When a server is put back into its rack, each rail's moving member has to find the mouth of the fixed one. This part leads it in. Lengths run back from the fixed member's front end, heights from the server's side, in mm.

- Fixed member: web at height 9.8, inside corners of radius 2, ball rows 28.6 apart at height 4.8. Up to 5 may stand out in front.
- Two stops bent down from its web, within 9.5 of centre, from 4 to 16.4, hang to height 4.4. They are bent after this part is in.
- Moving member: 26 wide and 7.2 high, its end 23.9 wide. People aim up to 2.5 mm too high or low, which is across its width, as the rail stands on edge in the rack.
- Ball cage: legs 26.4 apart. Drawn out, its front end arrives at 20. It has an eye 5 wide, from 4.4 to 8.4 behind that end, in a floor at heights 6.6 to 7.1, the bottom of a trough 8 wide; beside it the cage rises to 8.65. It must stay parked here while the server is away.
- 100,000 a year; greased steel slides through.

Steel runs through it and a catch must flex, so it is acetal, from a two-plate mould, with 0.6° of draft.

The body fills the mouth with 0.25 mm of play. Its channel is 26.2 mm wide: just wider than the moving member and narrower than the cage's legs, so the member enters between them without striking an edge. In front the channel opens by 2 mm a side over 5 mm. With the member's narrowed end that catches (30.2 − 23.9) / 2 = 3.1 mm of error, or 2.9 mm if the guide lies to one side in its play. The nose stands out 4 mm.

The two stops hang through an opening in the roof, with 0.25 mm of play, and hold the guide lengthways with no other fastener.

A tongue 6 mm wide, 1.75 mm thick at its root and 1.1 mm at its tip, reaches 8 mm back over the cage's floor. Its pawl, 4 mm wide, drops into the eye. The pawl's rear face slopes at 30°, so the arriving cage lifts it easily; the front face, at 60°, holds harder. I estimate about 15 N to pull the cage off, to be tested.

The model, in FreeCAD:

```python
"""Front guide. Lines the outer member's mouth, leads the inner member in between the balls, and holds the cage while the server is away."""

from math import atan, cos, radians, sin, tan

import FreeCAD as App
import Part
from FreeCAD import Vector

SLIDE_H = 11
DRAFT = 0.6
MEMBER_T = 1.2
TAB_R = 1.2
OUTER_SLOPE = 55
OUTER_R = 2
STOP_Y = 4
STOP_L = 12
STOP_X = 9.5
STOP_Z = 4.4
HEEL_ANGLE = 5
GUIDE_L, GUIDE_X, GUIDE_Z, GUIDE_FOOT, GUIDE_PLAY = 20, 13.1, 7.8, 3.3, 0.25
NOSE_L, NOSE_W, FUNNEL_L, FUNNEL_X, FUNNEL_Z = 4, 32.2, 5, 2, 0.9
CATCH_L = 8
CATCH_W = 6
CATCH_T = 1.1
PAWL_W = 4
PAWL_L = 3.6
PAWL_HOLD = 60
PAWL_LEAD = 30
BALL_D, BALL_X, BALL_Z, RACE_R, PRELOAD = 4, 14.3, 4.8, 2.05, 0.01  # the preload is set by the choice of the balls' gauge
CAGE_FLOOR = 6.6


def channel(t, r, slope, race_r, wrap, lip, height):
    """Half a channel whose second bend lies round a row of balls: outside it for a positive wrap, inside it for a negative one."""
    shift = RACE_R - BALL_D / 2 + PRELOAD
    centre, step = (BALL_X - shift, race_r - r) if wrap > 0 else (BALL_X + shift, -(race_r + r + t))
    a = radians(slope)
    flank = (height - t - r - step * cos(a)) / sin(a)
    return [(centre - flank * cos(a) + step * sin(a), slope, r), (flank, wrap, race_r), (lip, 0, 0)]


OUTER_STEPS = channel(MEMBER_T, OUTER_R, OUTER_SLOPE, RACE_R, 75, 1.3, SLIDE_H - BALL_Z)
BLADE_Z = SLIDE_H - MEMBER_T - TAB_R
STOP_H = BLADE_Z - STOP_Z
RAKE = tan(radians(HEEL_ANGLE))
HEEL_L = STOP_L + RAKE * STOP_H


def mirrored(half):
    """The corners of an outline that is symmetric in x."""
    return [*half, *[(-x, y) for x, y in half[::-1]]]


def polygon(points):
    """A closed wire through the points."""
    return Part.makePolygon([*points, points[0]])


def frustum(low, low_z, high, high_z):
    """A solid with flat sides between two level outlines that have the same number of corners."""
    low = [Vector(x, y, low_z) for x, y in low]
    high = [Vector(x, y, high_z) for x, y in high]
    sides = [polygon([low[i - 1], low[i], high[i], high[i - 1]]) for i in range(len(low))]
    return Part.makeSolid(Part.makeShell([Part.Face(w) for w in [polygon(low), *sides, polygon(high)]]))


def side_profile(corners, width):
    """A solid with an outline in y and z, centred on x = 0."""
    face = Part.Face(polygon([Vector(-width / 2, y, z) for y, z in corners]))
    return face.extrude(Vector(width, 0, 0))


corner_x, corner_z, roof = OUTER_STEPS[0][0], SLIDE_H - MEMBER_T - OUTER_R, SLIDE_H - MEMBER_T - GUIDE_PLAY
funnel = [(GUIDE_X + 2 * FUNNEL_X, -NOSE_L - FUNNEL_L), (GUIDE_X, FUNNEL_L - NOSE_L), (GUIDE_X, GUIDE_L)]
drop = GUIDE_Z - CAGE_FLOOR

core = polygon([Vector(x, 0, z) for x, z in mirrored([(BALL_X, BALL_Z), (corner_x, corner_z)])])
guide = Part.Face(core.makeOffset2D(OUTER_R - GUIDE_PLAY)).extrude(Vector(0, GUIDE_L, 0))
nose = Part.makeBox(NOSE_W, NOSE_L, roof - GUIDE_FOOT, Vector(-NOSE_W / 2, -NOSE_L, GUIDE_FOOT))
inset = SLIDE_H * tan(radians(DRAFT))
draft = frustum(
    mirrored([(NOSE_W / 2, -NOSE_L), (NOSE_W / 2, GUIDE_L)]),
    GUIDE_FOOT,
    mirrored([(NOSE_W / 2 - inset, -NOSE_L + inset), (NOSE_W / 2 - inset, GUIDE_L - inset)]),
    GUIDE_FOOT + SLIDE_H,
)
guide = guide.fuse(nose).removeSplitter().common(draft)

# the mouth widens downwards, by the same draft on the funnel's slanted walls as on the straight ones
flare = GUIDE_Z * tan(radians(DRAFT))
slant = atan(FUNNEL_X / FUNNEL_L)
flared = [
    (funnel[0][0] + flare / cos(slant), funnel[0][1]),
    (funnel[1][0] + flare, funnel[1][1] + flare * tan(slant / 2)),
    (funnel[2][0] + flare, funnel[2][1] + flare),
]
mouth = frustum(mirrored(flared), 0, mirrored(funnel), GUIDE_Z)
lead = side_profile([(-NOSE_L, GUIDE_Z), (0, GUIDE_Z), (-NOSE_L, GUIDE_Z + FUNNEL_Z)], 2 * GUIDE_X)
window = Part.makeBox(
    2 * (STOP_X + GUIDE_PLAY),
    HEEL_L + 2 * GUIDE_PLAY,
    SLIDE_H,
    Vector(-STOP_X - GUIDE_PLAY, STOP_Y - GUIDE_PLAY, GUIDE_Z),
)
guide = guide.cut(mouth).cut(lead).cut(window)

tip = GUIDE_L + CATCH_L
catch = side_profile(  # the catch lies in the cage's trough
    [
        (tip, GUIDE_Z),
        (GUIDE_L - CATCH_T, GUIDE_Z),
        (GUIDE_L - CATCH_T, roof),
        (GUIDE_L, roof),
        (tip, GUIDE_Z + CATCH_T),
    ],
    CATCH_W,
)
pawl = side_profile(
    [
        (tip, GUIDE_Z),
        (tip - drop / tan(radians(PAWL_LEAD)), CAGE_FLOOR),
        (tip - PAWL_L + drop / tan(radians(PAWL_HOLD)), CAGE_FLOOR),
        (tip - PAWL_L, GUIDE_Z),
    ],
    PAWL_W,
)

result = guide.fuse(catch).fuse(pawl).removeSplitter()
Part.show(result)
```
